Our quadcopter cruises about 20° nose-down, and its satellite module should face straight up then. Design what holds the module at the tail.

The module is 18 mm square. Its body is 4 mm high, with a slightly smaller antenna on top, up to 6 mm, that must stay uncovered. It weighs 5 g, and its lead leaves from below. It has no screw holes.

Two round spacers, 3.5 mm thick, cross the tail between side walls 25 mm apart. They are level with each other, one 10 mm ahead of the other, and can be threaded through your part before they are screwed in. Measured from the rear spacer, a sloping roof ends 5.6 mm ahead and 6.6 mm above; the lower edge of its end is 8.1 mm ahead and 4.1 mm above. Two video antennas with 8 mm hexagons stand on the roof, 12 mm ahead and 13 mm above, and lean back at 45° over the module. Otherwise there is free air behind and above.

Expect vibration and hard landings. Owners should be able to change the module without tools. The yearly need is 2,000, and soft plastic cannot be printed in our shop.

No screw holes and no tools mean a snap fit, so I mould the holder in TPU, which gives way and damps vibration. The pocket is 17.8 mm square for the 18 mm module. Barbs on two sides reach 0.4 mm over the shoulders of its 4 mm body and leave the antenna bare.

The tilt is built in. Two 3.5 mm bores, 10 mm apart, lie on a line at 20° to the pocket's floor. With the spacers level the module leans 20° back, and it points straight up in cruise. Two spacers also stop the holder from turning.

The holder is 25 mm wide and fills the space between the side walls, so it cannot slide. Underneath it is hollowed to two lugs, 4 mm thick, and a 2 mm floor. That saves material and makes room for the lead, which passes through an 8 × 6 mm opening in the floor. The front face keeps about 1.5 mm from the roof's end, the lugs about 0.9 mm from its lower edge, and the front rim about 3 mm from the antennas.

CAD program (build123d, mm):

```python
"""GPS holder. It sits on two spacers; the origin is the rear one's middle. Two barbs reach over the module's shoulders.

It is drawn with the pocket's floor level and +y to the rear; on the level spacers it leans 20 degrees back.
"""

import math
from build123d import *

SOFT_GRIP, BARB, BARB_HIGH = 0.2, 0.4, 0.8  # polyurethane pieces: interference round what they hold, and their barbs
SPACER_D = 3.5
SPACER_LONG = 25
SPACER_PITCH = 10
GPS_TILT = 20
GPS = 18
GPS_HIGH = 6
GPS_Y = 5.5
GPS_Z = 5
GPS_FLOOR = 2
GPS_LUG = 4
GPS_SHOULDER = GPS_HIGH - 2
GPS_SIDE = [(-6, 11), (-6, 1.2), (-13.5, -1.5), (-11.3, -7.5), (-1.6, -4), (4, -4), (17, 3), (17, 11)]
DOWN = (Align.CENTER, Align.CENTER, Align.MAX)


def whole(half):
    """A symmetric outline from its left half."""
    return [*half, *[(-x, y) for x, y in reversed(half)]]


def turned(origin, angle, u, v=0):
    """The point u along and v across a line that leaves origin at angle."""
    c, s = math.cos(math.radians(angle)), math.sin(math.radians(angle))
    return origin[0] + u * c - v * s, origin[1] + u * s + v * c


def shape(points, radius=0, plane=Plane.XY):
    """A polygon with rounded corners, lying in plane."""
    if sum(a[0] * b[1] - a[1] * b[0] for a, b in zip(points, [*points[1:], points[0]])) < 0:
        points = points[::-1]
    with BuildSketch(plane) as sketch:
        Polygon(*points, align=None)
        if radius:
            fillet(sketch.vertices(), radius)
    return sketch.sketch


GPS_BORES = [(0, *turned((0, 0), GPS_TILT, -u)) for u in (0, SPACER_PITCH)]

half = (GPS - SOFT_GRIP) / 2
with BuildPart() as holder:
    extrude(shape(GPS_SIDE, 1, Plane.YZ), amount=SPACER_LONG / 2, both=True)
    pocket = [(half, 0), (half, GPS_SHOULDER), (half - BARB, GPS_SHOULDER), (half - BARB, GPS_SHOULDER + BARB_HIGH), (half + BARB, GPS_HIGH)]
    extrude(shape(whole(pocket), plane=Plane.XZ.shift_origin((0, 0, GPS_Z)).offset(-GPS_Y)), amount=half, both=True, mode=Mode.SUBTRACT)
    with Locations((0, GPS_Y, GPS_Z - GPS_FLOOR)):
        Box(SPACER_LONG - 2 * GPS_LUG, 40, 12, align=DOWN, mode=Mode.SUBTRACT)
    with Locations((0, GPS_Y - 4, GPS_Z)):
        Box(8, 6, GPS_FLOOR, align=DOWN, mode=Mode.SUBTRACT)  # way for the lead
    with Locations(*GPS_BORES):
        Cylinder(SPACER_D / 2, SPACER_LONG, rotation=(0, 90, 0), mode=Mode.SUBTRACT)

result = holder.part
```
